Students get one leg of a puppet in pieces. This is its thigh shell. It should lie open on the table, show where it folds, and close by hand round the straws.

Positions when closed, from the hip straw's axis; x to the knee, z forward. Black straws are 7.2 mm.
- Hip straw at x = 0, z = 0. The thigh must turn on it and hold the level leg, 5 mN m.
- Cross straws at x = -10, z = 8 and at x = 23, z = 0.
- Knee pin at x = 47.5, z = 7. The lower leg, 20 mm wide there, fits between the thigh's walls.
- Bone straw from x = -10 to 37, z = 15.3, held at its upper end.
- A bendy straw leaves the bone and bends in front of the knee pin.
- White, no adhesive, 50 a year.

To show both outline and folds, the shell is formed and then left sprung open. The blank is 2 mm white EVA foam, cut flat and curled over a warm form. As supplied, the side walls keep 39 degrees of their 90 and the end tab 60, so a student sees each crease and only has to press it shut.

Closed, it is a U that widens from 19.5 mm at the top to 24.6 at the knee pin, where 20.6 mm inside takes the 20 mm lower leg. Four pairs of 6.35 mm punched holes grip the cross straws. One pair brakes the hip, with an estimated 20 mN m against the 5 needed.

The tab at the top folds in and holds the bone in a hole of the same size. Its root is as narrow as the flat of the crown, with round reliefs, so that it can fold apart from the walls. The crown ends 10.5 mm above the knee pin, and the walls run on alone, which leaves the bendy straw free.

The part in build123d (millimetres):

```python
"""Thigh blank. x = 0 is at the upper cross straw, 10 mm above the hip straw; z = 0 is the crown's outer face, 21.5 mm in front of the hip straw's axis when closed."""

from dataclasses import dataclass
from functools import cache
from math import cos, radians, tan
from build123d import *

FOAM = 2  # closed-cell EVA craft foam
PIN_HOLE = 6.35
SLIT = 1.5  # knife slits are opened to this width
CROSS = 7.3  # between the axes of two straws that cross
BONE_DEPTH = 6.2
PIN_DEPTH = BONE_DEPTH + CROSS
HINGE_CROSS = 8.3  # at knee and elbow: the bent bellows cuts the corner, and still passes its pin by 0.2
HINGE_DEPTH = BONE_DEPTH + HINGE_CROSS
FOLD_R = 2  # inside radius of a tab's fold
TAB_OUT = FOLD_R + FOAM  # from a tab's root to its outer face
TAB_DEPTH, RELIEF_R = 14, 0.6
THIGH_TOP_PIN, HIP_PIN, THIGH_PIN, KNEE_X = (0, PIN_DEPTH), (10, 21.5), (33, 21.5), 57.5
THIGH_WIDE, THIGH_R, THIGH_CROWN_X = (19.5, 24.6), 5, (9.5, 47)
LEG_TAB = 12
SPRUNG = dict(thigh=(60, 39), shin=(15, 48), foot=(15, 0, 38))  # the angles that the right leg's creases keep: tabs, then walls


@dataclass(frozen=True)
class Bend:
    """The foam left of the line from start to end curls down through an angle, round an inside radius."""

    start: tuple
    end: tuple
    angle: float
    radius: float

    @property
    def k(self):
        return k_factor(self.radius)

    @property
    def allowance(self):
        return allowance(self.angle, self.radius)

    @property
    def frame(self):
        return Plane(self.start, x_dir=Vector(self.end) - Vector(self.start), z_dir=(0, 0, 1)).location

    def mirrored(self):
        return Bend((self.end[0], -self.end[1]), (self.start[0], -self.start[1]), self.angle, self.radius)

    def opened(self, angle):
        """The same crease, sprung back to a smaller angle."""
        return Bend(self.start, self.end, angle, round(self.allowance / radians(angle) - FOAM / 2, 1))


@dataclass(frozen=True)
class Pattern:
    """A flat blank and its bends. The outer face round base stays flat, on the plane at."""

    blank: Face
    bends: tuple = ()
    base: tuple = (0, 0)
    at: Plane = Plane.XY


def k_factor(radius):
    return 0.38 if radius <= FOAM else 0.43 if radius <= 3 * FOAM else 0.5


def allowance(angle, radius):
    return radians(angle) * (radius + k_factor(radius) * FOAM)


def both_sides(*bends):
    return (*bends, *(bend.mirrored() for bend in bends))


def strip(x0, x1, y0, y1):
    return Face(Wire.make_polygon([(x0, y0), (x1, y0), (x1, y1), (x0, y1)]))


def curled(zone, bend):
    """The part of a blank that lies in a bend, in the bend's frame; its cut edges stay square to the sheet."""
    box, outer, neutral = zone.bounding_box(), bend.radius + FOAM, bend.allowance / radians(bend.angle)
    axis = Axis((0, 0, -outer), (-1, 0, 0))
    if abs(zone.area - box.size.X * bend.allowance) < 1e-4:
        return Solid.revolve(Plane.XZ * strip(box.min.X, box.max.X, -FOAM, 0), bend.angle, axis)

    def seen_from_axis(wire, height):
        def spot(p):
            return Vector(p.X, height * tan((p.Y - bend.allowance / 2) / neutral), height - outer)

        def edge(e):
            way = e % 0
            if e.geom_type == GeomType.LINE and min(abs(way.X), abs(way.Y)) < 1e-6:
                return Edge.make_line(spot(e @ 0), spot(e @ 1))
            return Edge.make_spline([spot(e @ (k / 16)) for k in range(16 + (not e.is_closed))], periodic=e.is_closed)

        return Wire([edge(e) for e in wire.edges()])

    def wedge(wire):
        heights = (bend.radius * cos(radians(bend.angle / 2)) / 2, outer + 1)
        return Solid.make_loft([seen_from_axis(wire, h) for h in heights], ruled=True)

    tube = Solid.revolve(Plane.XZ * strip(box.min.X - 1, box.max.X + 1, -FOAM, 0), bend.angle + 20, axis).rotate(axis, -bend.angle / 2 - 10)
    solid = tube & wedge(zone.outer_wire())
    for hole in zone.inner_wires():
        solid -= wedge(hole)
    return solid.solid().rotate(axis, bend.angle / 2)


def folded(pattern):
    """The blank with its bends made, in the order listed."""
    panels, solids = [(pattern.blank, pattern.at.location)], []
    for bend in pattern.bends:
        frame, outer = bend.frame, bend.radius + FOAM
        band = frame * strip(0, (Vector(bend.end) - Vector(bend.start)).length, 0, bend.allowance)
        beyond = frame * Pos(0, 0, -outer) * Rot(-bend.angle, 0, 0) * Pos(0, -bend.allowance, outer) * frame.inverse()
        face, place = panels.pop(max(range(len(panels)), key=lambda k: sum(f.area for f in panels[k][0].intersect(band) or [])))
        solids += [place * frame * curled(frame.inverse() * zone, bend) for zone in face.intersect(band).faces()]
        for rest in (face - band).faces():
            flap = (frame.inverse() * rest).bounding_box().min.Y > 1e-3
            panels.append((rest, place * beyond if flap else place))
    solids += [place * Solid.extrude(face, (0, 0, -FOAM)) for face, place in panels]
    return solids[0].fuse(*solids[1:], tol=1e-4) if solids[1:] else solids[0]


@dataclass(frozen=True)
class Channel:
    """A U with its crown on z = 0, as wide outside as widths at x = 0 and x = length."""

    widths: tuple
    length: float
    outer_r: float

    def wide(self, x):
        return self.widths[0] + (self.widths[1] - self.widths[0]) * x / self.length

    def land(self, x):
        """Half the flat of the crown."""
        return self.wide(x) / 2 - self.outer_r

    def flat(self, x, depth):
        """Where a point of the +y wall lies in the blank."""
        slope = self.land(1) - self.land(0)
        along = Vector(1, slope).normalized()
        across = Vector(-along.Y, along.X)
        run = (x - across.X * (self.outer_r - FOAM / 2)) / along.X
        spot = Vector(0, self.land(0)) + along * run + across * (allowance(90, self.outer_r - FOAM) + depth - self.outer_r)
        return spot.X, spot.Y

    def ear(self, x, radius=0):
        """A point on the top edge of an ear, which is cut clear of the crown's bend."""
        return (*self.flat(x, self.outer_r + 0.2), radius)

    def walls(self, x0, x1):
        return both_sides(Bend((x0, self.land(x0)), (x1, self.land(x1)), 90, self.outer_r - FOAM))


def outline(*corners):
    """A blank that is symmetric about x, from its corners (x, y) or (x, y, radius) on the +y side."""
    corners = [*corners, *((c[0], -c[1], *c[2:]) for c in reversed(corners) if c[1])]
    with BuildSketch() as sketch:
        Polygon(*(c[:2] for c in corners), align=None)
        for x, y, radius in (c for c in corners if any(c[2:])):
            fillet(sketch.vertices().sort_by_distance((x, y, 0))[0], radius)
    face = sketch.face()
    return face if face.normal_at().Z > 0 else -face


def pairs(*spots):
    return [(x, side * y) for x, y in spots for side in (1, -1)]


def tab_reach(depth):
    """From a tab's root to what lies at that depth once it is folded."""
    return allowance(90, FOLD_R) + depth - TAB_OUT


def tab_corners(channel, root, way, wide, depth=TAB_DEPTH):
    """From a tab's tip to the foot of the ear beside it. Its root is as wide as the flat of the crown, with round reliefs."""
    tip, neck, relief = root + way * tab_reach(depth), channel.land(root) - 0.1, root - way * SLIT / 2
    return [(tip, wide / 2, 1), (root + way * 3, wide / 2), (root + way * SLIT / 2, neck), (relief, neck, RELIEF_R), channel.ear(relief)]


def tab_hole(root, way):
    return root + way * tab_reach(BONE_DEPTH), 0


def tab_bend(root, way, wide, angle=90):
    half = wide / 2 + 0.2
    return Bend((root, way * half), (root, -way * half), angle, FOLD_R)


THIGH = Channel(THIGH_WIDE, KNEE_X, THIGH_R)
THIGH_EDGE = ((-8.5, 15.5, 2), (-8, 36.5, 1.5), (38, 35.5, 40), (56, 32.5, 14), (64, 26.5, 6), (65.5, 19, 2))
THIGH_HOLES = [THIGH.flat(*pin) for pin in (THIGH_TOP_PIN, HIP_PIN, THIGH_PIN, (KNEE_X, HINGE_DEPTH))]


@cache
def thigh_pattern():
    root, end = THIGH_CROWN_X
    with BuildSketch() as blank:
        add(outline(*tab_corners(THIGH, root, -1, LEG_TAB + 2), THIGH.ear(-5, 2), *THIGH_EDGE, THIGH.ear(62, 2), THIGH.ear(end)))
        with Locations(*pairs(*THIGH_HOLES), tab_hole(root, -1)):
            Circle(PIN_HOLE / 2, mode=Mode.SUBTRACT)
    return Pattern(blank.face(), (tab_bend(root, -1, LEG_TAB + 2), *THIGH.walls(root, end + 1)), (25, 0))


def sprung(pattern, *angles):
    """A shell whose tabs and two walls have opened to these angles; closed again, it is the shell."""
    bends = tuple(bend.opened(angle) for bend, angle in zip(pattern.bends, (*angles, angles[-1])) if angle)
    return Pattern(pattern.blank, bends, pattern.base)


def thigh_blank_pattern():
    return sprung(thigh_pattern(), *SPRUNG["thigh"])


def across(link, x, depth, y=0):
    """A straw that crosses a link."""
    return link * Pos(x, y, -depth) * Rot(90, 0, 0)


def spot(link, *point):
    return (link * Pos(*point)).position


with BuildPart() as shell:
    add(folded(thigh_blank_pattern()))

result = shell.part
```
